A 45 kg transformer stands in an open bay of an equipment rack. Guards on three sides must keep it from being pushed out, and keep people from leaning on it.

- The bay has four posts of 50 mm square tube, 534 mm apart between facing sides. Each guard spans between two of them.
- Guards are centred 330 and 524 mm above the floor, on the left, right and back.
- Cables about 10 mm thick leave through the back at roughly 250 and 445 mm. The transformer also needs air through its louvred sides.
- A person may lean on the middle of one guard with 500 N.
- The guards carry nothing else.
- Six per rack, 1,200 a year.

The bay needs air and room for cables, so the guard should cover as little as possible. Sheet panels would close the louvres.

I use 25 mm square tube with a 2 mm wall. With 500 N at the middle, the moment is 500 × 534 / 4 = 67 N m. The stress is about 55 MPa and the bar gives half a millimetre. That is a quarter of what S235 yields at, so a harder knock will not leave it bent.

The 25 mm height leaves about 169 mm open between the two levels, and both cables pass clear. On a 50 mm post the bar has 6.5 mm of flat to each side, so it can be welded all round.

Every bar is the same: 534 mm long, square ends, no holes. One stop on the saw cuts all six.

The model, in CadQuery:

```python
"""Rack guard, drawn on end: z runs along the bar from one sawn end, not up from the floor."""

import cadquery as cq

RAIL, GUARD = (50, 3), (25, 2)  # square tubes: size and wall
RACK_W = 584

size, wall = GUARD
length = RACK_W - RAIL[0]

bore = (
    cq.Workplane("XY")
    .rect(size - 2 * wall, size - 2 * wall)
    .extrude(length)
    .edges("|Z")
    .fillet(wall)
)

result = (
    cq.Workplane("XY")
    .rect(size, size)
    .extrude(length)
    .edges("|Z")
    .fillet(2 * wall)
    .cut(bore)
)
```
